An electric actuator raises a scrubbing deck by swinging two arms, which a cross shaft joins. Two equal levers, one on each side of the actuator's rod, link rod and shaft. Datum: the shaft's centre, with the deck near the floor.
- Shaft: 25 mm steel bar; the lever must turn with it.
- Rod pin: 6 mm, 60 mm forward of the shaft and 95 mm above it.
- Actuator: lies level behind the pin. With the rod fully in, its 36 mm collar ends 17 mm behind the pin. The levers flank the rod 21 mm apart, so they overlap the collar's width and must clear it.
- Swing: about 14° forward and 18° back, round a pivot 60 mm forward of the shaft and 5 mm above it. With the rod fully in, the lever stands 8 to 18° back.
- Load: 1,500 N along the rod, shared by the pair.
- Splashed from below.
- 600 a year.

Half of 1,500 N acts at each pin, up to 109 mm above the shaft. A flat plate loaded in its own plane carries that well, so I laser cut the horn from 4 mm S235 and weld it to the shaft.

A straight lever would run into the actuator's collar when the rod is fully in and the lever stands only 8° back. The horn is therefore cranked: it rises to a knee 30 mm under the pin and only 10 mm behind it, where a straight one would be 19 mm behind.

The width follows the bending: 44 mm at the shaft, 24 mm at the knee and 22 mm round the pin. The load's arm is longest with the lever 18° back. At the knee 750 N × 31.6 mm then gives 62 MPa. Across the shaft's hole, at the full 109 mm, it is about 78 MPa, a third of the yield. The holes are 25.3 and 6.3 mm, so shaft and pin slide in. The horn is powder coated together with the shaft.

The part in build123d (millimetres):

```python
"""Horn, lying flat: the origin is the shaft's centre, x points to the rear and y up."""

import math
from build123d import *

CUT = Mode.SUBTRACT
UP, DOWN, FORE, AFT, LEFT, RIGHT = (Vector(v) for v in ((0, 0, 1), (0, 0, -1), (0, -1, 0), (0, 1, 0), (1, 0, 0), (-1, 0, 0)))
PLATE = 4
DECK_PIVOT = (-555, 160)
LINK_LENGTH = 180
LINK_DROP = 15
SHAFT_AT = 60
SHAFT_D = 25
HORN_RISE = 90
HORN_KNEE = (10, 30)  # behind and under its tip: the horn is cranked round the collar of the actuator, when that is drawn right in
PIN_HOLE = 6.3


def seat(at, way=UP, across=None):
    """A place whose z points along way."""
    return Location(Plane(at, across or (LEFT if abs(Vector(way).normalized().X) < 0.8 else AFT), way))


def slab(sketch, way, length, mode=Mode.ADD):
    extrude(sketch, length, dir=way, mode=mode)


def lever(*eyes):
    """The outline round eyes (x, y, radius)."""
    with BuildSketch() as sketch:
        for (x, y, r), (u, v, s) in zip(eyes, eyes[1:]):
            turn, lean = math.atan2(v - y, u - x), math.acos((r - s) / math.hypot(u - x, v - y))
            touch = lambda cx, cy, radius, k: (cx + radius * math.cos(turn + k * lean), cy + radius * math.sin(turn + k * lean))
            Polygon(touch(x, y, r, -1), touch(u, v, s, -1), touch(u, v, s, 1), touch(x, y, r, 1), align=None)
        for x, y, r in eyes:
            with Locations((x, y)):
                Circle(r)
    return sketch.sketch


def sin(degrees):
    return math.sin(math.radians(degrees))


def cos(degrees):
    return math.cos(math.radians(degrees))


LINK_TILT = -math.degrees(math.asin(LINK_DROP / LINK_LENGTH))
LINK_WAY = Vector(0, cos(LINK_TILT), sin(LINK_TILT))
SHAFT_SEAT = seat(Vector(0, *DECK_PIVOT) + LINK_WAY * SHAFT_AT, LEFT)
HORN_TIP = Vector(0, DECK_PIVOT[0], DECK_PIVOT[1] + HORN_RISE)


def plate(outline, thickness, *drillings):
    """A flat piece cut to its outline, with holes (diameter, places)."""
    with BuildPart() as flat:
        slab(outline, UP, thickness)
        for d, places in drillings:
            add([Solid.make_cylinder(d / 2, 2000, Plane((place.position.X, place.position.Y, -500))) for place in places], mode=CUT)
    return flat.part


tip = HORN_TIP - SHAFT_SEAT.position

result = plate(lever((0, 0, 22), (tip.Y + HORN_KNEE[0], tip.Z - HORN_KNEE[1], 12), (tip.Y, tip.Z, 11)), PLATE, (SHAFT_D + 0.3, [Pos()]), (PIN_HOLE, [Pos(tip.Y, tip.Z)]))
```
